Each belt pulley in a small robot's track unit turns on an axle that stands still between two side plates.

- The plates' inner faces are 28 mm apart. Each has a recess 8.05 wide and 1.5 deep for the axle's end, with a 4.5 mm hole or slot behind it, open to the outside.
- On the axle: two 8 x 16 x 5 ball bearings with their centres 19 mm apart, and spacers, 27.8 mm in all.
- The bearings must go on and off by hand, with no force through their balls.
- The axle also holds the plates at their distance. At one end of the unit it is shifted along a slot to set the belt, then fixed.
- Load 100 N, with landings.
- Dry, gritty floors; 40 a year.

A standing axle needs no press fit, because its bearings' inner rings don't turn. I make it 7.99 mm, which slides through an 8 mm bearing by hand with hardly any shake.

Its length is 28 + 2 x 1.5 = 31 mm, so the ends stand on the floors of both recesses. An M4 screw from outside pulls each plate against the axle. That fixes the plates' distance and holds the axle by friction, wherever it stands in a slot.

Each end is tapped 9 deep. With the drill's run-out, about 6 mm stays solid in the middle. Half the load, 50 N, acts 5.3 mm from the middle of the recess; over a drilled section modulus of 47 mm³ that is about 6 MPa. Strength is no issue, so I take free-cutting 303 stainless, turned from bar, which won't rust to the bearings.

The part in CadQuery (millimetres):

```python
"""Pulley axle."""

import cadquery as cq

AXLE_FIT = 0.01  # a standing axle is g6, and slides through its bearings by hand
EDGE = 0.3  # lead-in on turned edges and fitting holes
PITCH = {2: 0.4, 2.5: 0.45, 3: 0.5, 4: 0.7, 6: 0.75, 8: 1}  # M6 and M8 are fine threads
PLATE_GAP = 28
AXLE_D, AXLE_SEAT, AXLE_TAP = 8, 1.5, 9  # the axles stand in recesses of the plates


def drill_depth(size, depth):
    return depth + 3.5 * PITCH[size]


def tapped_hole(size, depth):
    """A blind thread with the tap drill's hole beyond it, from z = 0 upwards."""
    core, end = (size - PITCH[size]) / 2, drill_depth(size, depth)
    return (
        cq.Workplane("XZ")
        .polyline([(0, 0), (size / 2, 0), (size / 2, depth), (core, depth), (core, end), (0, end + 0.6 * core)])
        .close()
        .revolve(360, (0, 0), (0, 1))
    )


length = PLATE_GAP + 2 * AXLE_SEAT
size = 4
depth = AXLE_TAP

hole = tapped_hole(size, depth)

rod = (
    cq.Workplane("XY")
    .circle((AXLE_D - AXLE_FIT) / 2)
    .extrude(length)
    .faces("<Z or >Z")
    .edges()
    .chamfer(EDGE)
    .cut(hole)
    .cut(hole.mirror("XY", (0, 0, length / 2)))
)

result = rod
```
